- In a small levelling valve for an air-floated platform, this part carries the rubber disc that shuts the air inlet.
- Datum: the inlet seat, a flat face with a 4.2 mm opening. It is the floor of a round chamber, 9 mm across, whose corner may keep some tool run-out.
- The disc is NBR, 6 mm across and 0.5 mm thick. Only rubber may touch the seat.
- A hollow stem, 3 mm across, comes through the opening and pushes the disc 0.43 mm off the seat. Supply air arrives from behind and has to get past this part.
- Behind it a spring, 5.5 mm outside and 4.5 mm inside, stands on a floor 15.5 mm from the seat. It should be 9.2 mm long with the inlet shut.
- Supply pressure holds it shut with 0.7 x π x 2.1² = 9.7 N.
- Clean dry air or nitrogen, 5 to 40 °C.
- 900 pieces a year.

The poppet has to be guided by the chamber and still let air past. Hexagon bar does both, so I turn it from 8 mm brass hexagon.

- **Corners turned to 8.9 mm:** they run in the 9 mm chamber with 0.05 mm of play each side and keep the disc square to the seat.
- **Flats:** they leave about 8 mm² for air. The open seat needs less, π x 4.2 x 0.43 = 5.7 mm², so the poppet doesn't throttle the inlet.
- **Recess, 6.1 mm wide and 0.2 mm deep:** it centres the disc, which is glued in. 0.3 mm of rubber stands proud, so brass never reaches the seat.
- **Body, 6 mm long:** with the disc it puts the rear shoulder 6.3 mm from the seat, which gives the spring its 9.2 mm.
- **Tail, 4 mm wide and 3 mm long:** it centres the spring.
- **Tapered front edge:** over the last 1.2 mm the body narrows to 7.4 mm, clear of run-out in the chamber's corner.

The part in OpenSCAD (millimetres):

```openscad
// Poppet. Its corners guide it in the chamber, and air passes along its flats. Its nose clears the reamer's run-out.
// z = 0 is the rear shoulder, where the spring presses, and z points to the seat, which is at z = 6.3 with the inlet shut.

$fn = 96;

POPPET_HEX = 8;
POPPET_D = 8.9;
POPPET_L = 6;
DISC_SEAT = 6.1;
DISC_SINK = 0.2;
POPPET = [[1.7, -3], [2, -2.7], [2, 0], [POPPET_D / 2, 0], [POPPET_D / 2, POPPET_L - 1.2], [3.7, POPPET_L]];

eps = 0.01;

module half_section(outline) {
    polygon(concat([[0, outline[0][1]]], outline, [[0, outline[len(outline) - 1][1]]]));
}

module hexagon(across_flats) {
    circle(r = across_flats / 2 / cos(30), $fn = 6);
}

module hexagon_bar(across_flats) {
    linear_extrude(100, center = true) hexagon(across_flats);
}

difference() {
    intersection() {
        rotate_extrude() half_section(POPPET);
        hexagon_bar(POPPET_HEX);
    }
    translate([0, 0, POPPET_L - DISC_SINK])
        cylinder(d = DISC_SEAT, h = DISC_SINK + eps);
}
```
